The tow hitch of a rover hangs from a beam that is welded to the outside of a hollow leg. The leg's wall is too thin to take the beam directly.

Datum: where the beam's axis meets the leg's outer face.

1. The leg is 152 mm wide. Its face is an 8 mm wall set flush between the edges of two 12 mm side plates. All is 6061.
2. The beam is 64 mm square tube with 5 mm walls, tilted 13 degrees from square to the face, so that it drops toward the leg's foot on its way out.
3. Towing pulls 3,500 N outward and bends the beam with 721 N m in that plane.
4. A machined cover seat starts 45 mm above the datum and must stay free.
5. Ten a year. Wet and muddy.

Bending and pull put about 37 MPa into the beam's most loaded wall, 320 mm² in section, so it tugs at the face with 11.8 kN. Half goes to each side, across 32 mm from the beam to a side plate. Clamped at both edges, that is 94 N m over roughly 42 mm of height. The 8 mm wall alone would see about 210 MPa, twice what welded 6061 bears.

A 12 mm plate laid on it takes 77% of the bending and sees about 72 MPa. It is 140 mm wide, so it laps 6 mm on to each side plate and leads the pull into their edges. It leaves 6 mm of each edge for the weld.

The height is 84 mm, centred where the slanted beam meets the plate's outer face, 3 mm below the datum. That gives 9 mm above and below the beam for its fillet, and stays 6 mm short of the cover seat. It is laser-cut from 6061-T6 with 6 mm corners and welded bare.

CAD program (CadQuery, mm):

```python
"""Hitch doubler. The origin is the plate's centre, 3 mm below the datum and 6 mm out from the leg's face; x runs across the leg, y up it and z outward."""

import cadquery as cq

DOUBLER = (140, 84)
DOUBLER_T = 12

result = cq.Workplane("XY").box(*DOUBLER, DOUBLER_T).edges("|Z").fillet(6)
```
